- The long edge of a mobile robot's load deck, 1,280 mm long including a 3 mm plastic cap on each end.
- Datum: the deck's mid-length, and the underside of its 5 mm steel top plate. The plate is held down with M6 at 0 and ±455 mm.
- Two cross members, 30 mm high, butt against the inner side at ±622 mm. At ±265 mm, M8 screws pass through a 30 mm square steel tube that lies along the inner side, into two more. All four M8 threads are 15 mm below the plate and are reached from outside.
- The plate's edge is 30 mm outboard of the tube; nothing may stand beyond it.
- Load: up to 1.2 kN at each end, most of it taken by the tube.
- Indoors, in sight, knocked by racks.
- 300 a year.

Since the steel tube does most of the carrying, this beam mainly has to join things. A stock 30 × 30 mm slotted profile in aluminium 6063-T6 fits the height of the cross members and the 30 mm up to the plate's edge. It is sawn to 1,274 mm, which leaves 3 mm for each cap; the caps' pins press into its 6.8 mm core hole.

The top slot takes M6 slot nuts for the plate, so it needs no tapping, and the nuts slide to meet the plate's holes.

The four M8 screws pass through 8.2 mm holes. A 14.5 mm counterbore, 9 mm deep, takes each head down through the slot to the profile's core. There it bears on metal that doesn't spread, as the slot's lips would, and nothing stands out of the edge. The profile is powder coated.

The part in OpenSCAD (millimetres):

```openscad
// Edge beam. The origin is at mid-length on the profile's axis, 15 mm below the plate's underside; Z is up, and -Y is the outer side.

$fn = 96;
eps = 0.01;

DECK_X = 640;
PROFILE = 30;
PROFILE_CORE = 6.8;
END_CAP_T = 3;
INNER_BEAM_X = 265;
OUTER_BEAM_X = DECK_X - END_CAP_T - PROFILE / 2;

BEAMS_X = [-OUTER_BEAM_X, -INNER_BEAM_X, INNER_BEAM_X, OUTER_BEAM_X];
CORE_HALF = 6;
SLOT_OUTLINE = [[4.1, 15], [4.1, 12.8], [8.2, 12.8], [8.2, 10], [4.2, 6]];  // half of a slot 8
SIDE_OUTLINE = concat(
    [[14, 15]],
    SLOT_OUTLINE,
    [for (i = [len(SLOT_OUTLINE) - 1 : -1 : 0]) [-SLOT_OUTLINE[i][0], SLOT_OUTLINE[i][1]]],
    [[-14, 15]]
);
PROFILE_OUTLINE = [
    for (a = [0 : 90 : 270], p = SIDE_OUTLINE)
        [p[0] * cos(a) - p[1] * sin(a), p[0] * sin(a) + p[1] * cos(a)]
];
EDGE_BEAM_L = 2 * (DECK_X - END_CAP_T);
BEAM_HOLE = 8.2;
BEAM_COUNTERBORE = 14.5;

module profile() {
    difference() {
        polygon(PROFILE_OUTLINE);
        circle(d = PROFILE_CORE);
    }
}

// A screw hole through the core, with its counterbore open to the outer side.
module screw_hole() {
    translate([0, CORE_HALF + eps, 0])
        rotate([90, 0, 0])
            cylinder(d = BEAM_HOLE, h = 2 * (CORE_HALF + eps));
    translate([0, -CORE_HALF, 0])
        rotate([90, 0, 0])
            cylinder(d = BEAM_COUNTERBORE, h = PROFILE / 2 - CORE_HALF + eps);
}

difference() {
    rotate([90, 0, 90])
        linear_extrude(height = EDGE_BEAM_L, center = true)
            profile();
    for (x = BEAMS_X)
        translate([x, 0, 0])
            screw_hole();
}
```
